For the thumb mechanism of a hand exoskeleton: the link that hangs from a driven arch and carries a post to the thumb's first bone and a tip link to its end.
- Datum: arch pivot, x toward the post pivot, y away from the thumb. Angles are counterclockwise from x.
- Arch end: 7 wide, half depth 3.5, pointing from 191° to 236°.
- Post pivot at (55, 0): post 7 wide, half depth 2.9, pointing from 200° to 302°.
- Tip link pivot at (78.3, 5.8): tongue 7 wide, half depth 3.5; from 5.1 off the pivot the tip link is 13 wide. The tongue's edges must be stopped at -61° and +5°, so that the thumb isn't overbent.
- All three turn on 3 mm pins, 13 long, that stay fixed in this link. Felt washers 0.45 thick, stuck to both sides of the arch end and of the tip link's tongue, take up their side play.
- Worst bending: 1.3 N·m at the post pivot.
- Indoors, seen from all sides. 50 needed a year.

All three neighbours are tongues, so this is one bar 13 mm wide, the length of the pins, with three pockets 7.6 wide. That gives each tongue 0.3 of play a side and leaves cheeks of 2.7 to hold the pins in 3.00 mm holes.

The stops cost no extra pieces. The pocket at the tip has flanks at -61° and +5°, and the tongue lies flat against one or the other.

Bending peaks at the post, so the link swells there to 10 mm deep. Counting only the two cheeks, less the pin hole, the section modulus is 88 mm³, and 1.3 N·m makes 15 MPa. Carbon-filled PLA carries that when printed solid. I print it with its back up, so the cheeks' inner faces stand upright and the pockets' roofs, the +5° stop among them, are bridges of only 7.6 mm: neither need supports against them. At the tip the end closes over the tongue as a rounded hood.

The model, in build123d:

```python
"""Thumb link."""

import math
from build123d import *

def polar(radius, angle):
    return Vector(radius * math.cos(math.radians(angle)), radius * math.sin(math.radians(angle)))


pin_d = 3
press_hole = pin_d
run_hole = pin_d + 0.05
close_hole = pin_d + 0.02  # in the arch's end, for less play
play = 0.3  # between printed faces that move
link_width = 13
tongue_width = 7
fork_gap = tongue_width + 2 * play
eye_r = 3.5
post_r = 2.9
lead_chamfer, link_chamfer = 0.3, 0.5
arch_end_angle = 22
link_bend, link_curl = 14, 8
link_depth = 10
hood_r, hood_rise = 4.3, 0.8  # this link closes over the tip link's tongue
thumb_tip_ways = (-30, -29)
thumb_reach, thumb_nose, thumb_link_tilt = 55, 24, -24
thumb_post_angle = 248
top_swing = (-35, 10)
post_swing = (-30, 72)
thumb_tip_swing = (-10, 55)


def swing(centre, r, first, last, reach=30):
    """The room that a bar of half depth r needs to swing from one direction to another; its flanks are the stops."""
    one, other = centre + polar(r, first - 90), centre + polar(r, last + 90)
    with BuildSketch() as sketch:
        Polygon(one, one + polar(reach, first), centre + polar(1.4 * reach, (first + last) / 2), other + polar(reach, last), other, align=None)
        with Locations(centre):
            Circle(r + play)
    return sketch.sketch


def turned(*profile):
    """A piece of revolution about Z through (diameter, z)."""
    with BuildPart() as piece:
        with BuildSketch(Plane.XZ):
            Polygon(*[(d / 2, z) for d, z in profile])
        revolve(axis=Axis.Z)
    return piece.part


def pivot_holes(*holes):
    """Reamed holes with a lead-in at each mouth: pins are pressed into the forks and run in the tongues."""
    mouth = lambda d: (tongue_width if d in (run_hole, close_hole) else link_width) / 2
    return [turned((0, -mouth(d)), (d + 2 * lead_chamfer, -mouth(d)), (d, lead_chamfer - mouth(d)), (d, mouth(d) - lead_chamfer), (d + 2 * lead_chamfer, mouth(d)), (0, mouth(d))).moved(Pos(p)) for p, d in holes]


def link_pivots(reach, nose):
    return Vector(), Vector(reach, 0), Vector(reach, 0) + polar(nose, link_bend)


reach = thumb_reach
nose = thumb_nose
tilt = thumb_link_tilt
post_at = thumb_post_angle
tongue_ways = thumb_tip_ways
span = thumb_tip_swing

top, post, tip = link_pivots(reach, nose)
end = link_bend + link_curl
hood, ways = tip + polar(hood_rise, end + 90), ((1, 0), polar(1, end))
with BuildPart() as link:
    with BuildSketch():
        with BuildLine():
            upper = Spline((0, eye_r), (reach / 2, eye_r - 0.3), post + (0, link_depth / 2), tip + polar(hood_r, end + 90) - polar(2 * hood_r, end), hood + polar(hood_r, end + 90), tangents=ways)
            lower = Spline((0, -eye_r), (reach / 2, -eye_r - 0.8), post - (0, link_depth / 2), hood + polar(hood_r, end - 90), tangents=ways)
            ThreePointArc(upper @ 1, hood + polar(hood_r, end), lower @ 1)
            ThreePointArc(upper @ 0, (-eye_r, 0), lower @ 0)
        make_face()
    extrude(amount=link_width / 2, both=True)
    chamfer(link.faces().filter_by(Plane.XY).edges(), link_chamfer)
    arch_way = arch_end_angle + 180 - tilt
    for room in (swing(top, eye_r, arch_way + top_swing[0], arch_way + top_swing[1] + 20),
                 swing(post, post_r, post_at - tilt - post_swing[1], post_at - tilt - post_swing[0]),
                 swing(tip, eye_r, tongue_ways[0] - tilt - span[1], tongue_ways[1] - tilt - span[0])):
        extrude(room, amount=fork_gap / 2, both=True, mode=Mode.SUBTRACT)
    with Locations(top):  # blunts the web's edge
        Box(2 * post_r, link_width, fork_gap, mode=Mode.SUBTRACT)
    add(pivot_holes((top, press_hole), (post, press_hole), (tip, press_hole)), mode=Mode.SUBTRACT)

result = link.part
```
